On the output shaft of a small gearbox, a gear wheel and a taper roller bearing sit 9 mm apart. A loose part has to keep them there and pass the bearing's thrust on to the wheel.

- Shaft between them: 25.01 mm diameter.
- Wheel hub: flat end face from 27 to 39 mm diameter, cut by an 8 mm wide keyway at the bore.
- Bearing: flat back face of the inner ring, from 26.2 to 36.6 mm diameter. Rollers and cage turn just outside it and must not be touched.
- Axial load: up to about 3 kN, always in compression.
- It turns with the shaft at 359 rpm, in gear oil.
- It must slide on by hand before the bearing is pressed up to it.
- 3,000 a year.

This is a plain ring in compression, so the only things that matter are its length and two square ends. I turn it from free-cutting steel 11SMnPb30 and leave it soft.

The length is the 9 mm gap. The bore is 25.1 mm, which leaves 0.09 mm of play on the shaft, so it slides on by hand. The outside is 31 mm. That keeps the sleeve well inside the bearing ring's 36.6 mm face and clear of the cage.

All four edges have 0.3 mm chamfers, so each end bears out to 30.4 mm. The smaller contact is at the wheel, from 27 to 30.4 mm less the keyway: 140 mm². At 3 kN that is 21 MPa, which soft steel carries easily.

The model, in build123d:

```python
"""Spacer sleeve."""

import math
from build123d import *

BEARINGS = {"6301": (12, 37, 12), "6203": (17, 40, 12), "6204": (20, 47, 14), "32005": (25, 47, 15)}
OUT_FAR_BEARING = -36.5
OUT_COLLAR_D = 31
WHEEL_HUB = (-12.5, 10.5)


def chamfered(points):
    """An outline of (r, z) or (r, z, chamfer), with the chamfers worked in."""
    out = []
    for k, (r, z, *size) in enumerate(points):
        for near in (points[k - 1], points[(k + 1) % len(points)]) if size else ():
            share = size[0] / math.dist((r, z), near[:2])
            out.append((r + (near[0] - r) * share, z + (near[1] - z) * share))
        if not size:
            out.append((r, z))
    return out


def outline(points, radius=0, plane=Plane.XY):
    """A sketch of straight sides, with rounded corners if a radius is given."""
    with BuildSketch() as sketch:
        with BuildLine():
            Polyline(*points, close=True)
        make_face()
        if radius:
            fillet(sketch.vertices(), radius)
    face = sketch.sketch.face()
    return plane * Sketch([face if face.normal_at().Z > 0 else -face])


def half_section(points):
    """The half section of a turned shape, to be revolved about Z."""
    return outline(chamfered(points), plane=Plane.XZ)


SPACER_L = WHEEL_HUB[0] - OUT_FAR_BEARING - BEARINGS["32005"][2]
SPACER = [(BEARINGS["32005"][0] / 2 + 0.05, 0, 0.3), (OUT_COLLAR_D / 2, 0, 0.3), (OUT_COLLAR_D / 2, SPACER_L, 0.3), (BEARINGS["32005"][0] / 2 + 0.05, SPACER_L, 0.3)]

with BuildPart() as sleeve:
    revolve(half_section(SPACER), Axis.Z)

result = sleeve.part
```
